When a cabinet's sliding door shuts, a magnet must hold it and a safety switch must be pressed, or the ultraviolet lamps stay off. This part sits behind the door's leading slat and meets both. Heights are from the magnet's axis, depths from the slat's back face.

- The slat is 6.4 mm thick and measures 40 mm from its leading edge to the next slat's hinge axis; its rounded rear edge runs about 3 mm further. Two 4.5 mm holes, shared with a grip in front, lie 34 mm from its leading edge, 20 mm above and below the magnet's axis.
- The magnet is 12 mm in diameter. Its face is level with the slat's leading edge when shut, its axis 9.8 mm deep.
- The switch's 6 mm plunger is 122.9 mm above the magnet, also 9.8 mm deep. It is pressed in the same plane, through 8 mm.
- The next slat swings inward from the slat's rear edge and must stay free.
- An upper guide begins 146.9 mm above the magnet.
- Closing push: 20 N at most. 300 a year.

One face can serve both magnet and switch, because they meet the door in the same plane. The part is therefore an angle with a single bend, laser-cut from 1.52 mm sheet. It is steel, since the magnet has to hold it.

The wide leg covers the slat's 40 mm and no more, so the next slat can swing. It is clamped by the grip's own two screws. The narrow leg stands level with the leading edge and reaches 17.8 mm behind the slat. This puts the whole 12 mm magnet on flat metal, clear of the bend.

The angle is 159 mm long. It runs from 8 mm below the lower screw to 8 mm above the plunger's axis, and ends well under the upper guide.

The plunger is 103 mm above the upper screw. If it took the full 20 N, the wide leg would bend edgeways. Counting only the 31.7 mm beside the screw hole, that is 20 x 103 / (1.52 x 31.7² / 6) = 8 MPa. It barely gives, so the switch follows the door.

The part in CadQuery (millimetres):

```python
"""Door keeper. Steel angle on the lead slat: the magnet holds it, and it presses the interlock.

Drawn at its place in the cabinet, the door shut: x runs inward from the cabinet's front, z up.
The magnet's axis is at z = 172.1, the slat's back face at x = 15.2, its leading edge at y = -153.
"""

import cadquery as cq

FOOT_H = 12
T, COVER_T = 1.21, 1.52  # sheet of chassis and of covers; every bend has one thickness inside
FLOOR = FOOT_H + T
WALL = -160  # face of the wall that carries the magnet and the switch
CLEAR = {3: 3.4, 4: 4.5, 5: 5.5}
DOOR_X = 12
DOOR_Y = 217
LEG = 370
SHELF = 331
LEAD = 40
SLAT_T = 6.4
SHUT = DOOR_Y - LEG
GRIP_BACK = 34
GRIP_PITCH = 40
GRIP_Z = (FLOOR + SHELF) / 2
MAGNET_H = 7
KEEPER_X, KEEPER_LAND = 25, 8  # where magnet and interlock meet the door's keeper
INTERLOCK_Z = 295

t = COVER_T
leg, face = DOOR_X + SLAT_T / 2, WALL + MAGNET_H  # outer faces of the angle
bottom, top = GRIP_Z - GRIP_PITCH / 2 - KEEPER_LAND, INTERLOCK_Z + KEEPER_LAND

keeper = (
    cq.Workplane("XY", origin=(0, 0, bottom))
    .moveTo(leg, SHUT + LEAD)
    .lineTo(leg, face + 2 * t)
    .tangentArcPoint((leg + 2 * t, face), relative=False)
    .lineTo(KEEPER_X + KEEPER_LAND, face)
    .lineTo(KEEPER_X + KEEPER_LAND, face + t)
    .lineTo(leg + 2 * t, face + t)
    .tangentArcPoint((leg + t, face + 2 * t), relative=False)
    .lineTo(leg + t, SHUT + LEAD)
    .close()
    .extrude(top - bottom)
)

grip_holes = (
    cq.Workplane("YZ", origin=(DOOR_X, SHUT + GRIP_BACK, GRIP_Z))
    .pushPoints([(0, s * GRIP_PITCH / 2) for s in (-1, 1)])
    .circle(CLEAR[4] / 2)
    .extrude(SLAT_T + COVER_T)
)

result = keeper.cut(grip_holes)
```
